- Covers the live parts round two breakers that lie end to end in one row of a switchboard; only their faces show. IP20, removable only with a tool.
- Datum: the middle of the row, on the front face. Rows repeat every 95.25 mm.
- Breaker faces: 75.8 mm high, from 79.5 to 157.5 mm on each side, 1 mm behind the datum face.
- Rails behind the plate begin at ±224 mm, with M6 threads at ±244, heights ±31.75. Covers hide everything beyond ±222. The M6 screws, with flanges 14.2 mm wide, also earth the plate.
- An empty pole is closed by a filler: it hooks behind an edge at 78 mm, and its 3.5 mm tapping screw sits at 163.5 mm, heights 0 and ±25.4.
- Tags 89 mm long are glued on between the breakers.
- Load: a hand's push.
- 11,000 a year. A hardened press die pays from 5,000.

Eleven thousand plates a year pay for a progressive die, which pierces and folds 1.5 mm DC01; powder coating follows. A 16 mm circle round each of the four screw holes is masked on the front, so that the screws' flanges bear on bare steel and earth the plate; coated there, it could turn live on a fault.

The two windows are 81 x 77.2 mm. They leave 1.5 mm at the ends of a breaker's face and 0.7 mm above and below, far too little for a finger. Their inner edges lie at 78 mm, where the fillers hook on, and 156 mm of flat face remains between them for tags.

Above and below each window only 8.6 mm of sheet is left. I fold both long edges back 11 mm, which turns these strips into angles and keeps the plate straight. The folds stop at ±223 mm, 1 mm short of the rails, so the flat ends can lie on them. Four 7 mm holes there take the screws, out of sight under the covers.

The plate is 94.45 mm high and leaves a 0.8 mm joint to the next one. Six 2.8 mm pilots take the fillers' screws. Twelve more 2.8 mm holes lie between the windows.

The model, in OpenSCAD:

```openscad
// Twin plate.

$fn = 96;

STEP = 31.75;  // the 1.25 in grid of rails, bars and plates
COVER_T = 1.5;
COVER_R = 1.2;
CLEAR = 7;
POLE = 25.4;
THREE = [-POLE, 0, POLE];
PLATE_STEPS = 3;
PLATE_W = 508;
PLATE_FOLD_W = 446;
PLATE_FOLD = 11;
PLATE_GAP = 0.8;
PLATE_SCREW_X = 244;
WINDOW_X = 118.5;
WINDOW = [81, 77.2];
WINDOW_R = 0.8;
FILLER_X = 163.5;
FILLER_PILOT = 2.8;
TAG_HOLE = 2.8;
TAG_HOLE_X = [6.35, 69.5];

SIDES = [-1, 1];
eps = 0.01;

// Heights of the plate's screws above its middle.
reach = (PLATE_STEPS - 1) * STEP / 2;
plate_screws = [-reach, reach];

high = PLATE_STEPS * STEP - PLATE_GAP;

function mirrored(xs, ys) = [for (s = SIDES, x = xs, y = ys) [s * x, y]];

// Area from bottom up to top, with its two upper corners rounded.
module arch(width, bottom, top, r) {
    hull() {
        for (s = SIDES)
            translate([s * (width / 2 - r), top - r])
                circle(r);
        translate([-width / 2, bottom])
            square([width, eps]);
    }
}

// Channel of sheet thickness t and inside radius r, whose back lies on 0, with its legs downward.
module trough(width, depth, t, r) {
    difference() {
        arch(width, -depth, 0, r + t);
        arch(width - 2 * t, -depth - 1, -t, r);
    }
}

// Cuts round holes, to this reach on both sides of the plate's face.
module pierce(spots, d, reach = 8) {
    for (spot = spots)
        translate(spot)
            cylinder(d = d, h = 2 * reach, center = true);
}

module window() {
    offset(r = WINDOW_R)
        square([WINDOW[0] - 2 * WINDOW_R, WINDOW[1] - 2 * WINDOW_R], center = true);
}

difference() {
    union() {
        rotate([90, 0, 90])
            linear_extrude(height = PLATE_FOLD_W, center = true)
                trough(high, PLATE_FOLD, COVER_T, COVER_R);
        translate([-PLATE_W / 2, -(high - 2 * COVER_R - 3 * COVER_T) / 2, -COVER_T])
            cube([PLATE_W, high - 2 * COVER_R - 3 * COVER_T, COVER_T]);
    }
    pierce(mirrored([PLATE_SCREW_X], plate_screws), CLEAR);
    for (spot = mirrored([WINDOW_X], [0]))
        translate([spot[0], spot[1], -COVER_T - eps])
            linear_extrude(height = COVER_T + 2 * eps)
                window();
    pierce(mirrored([FILLER_X], THREE), FILLER_PILOT);
    pierce(mirrored(TAG_HOLE_X, THREE), TAG_HOLE);
}
```
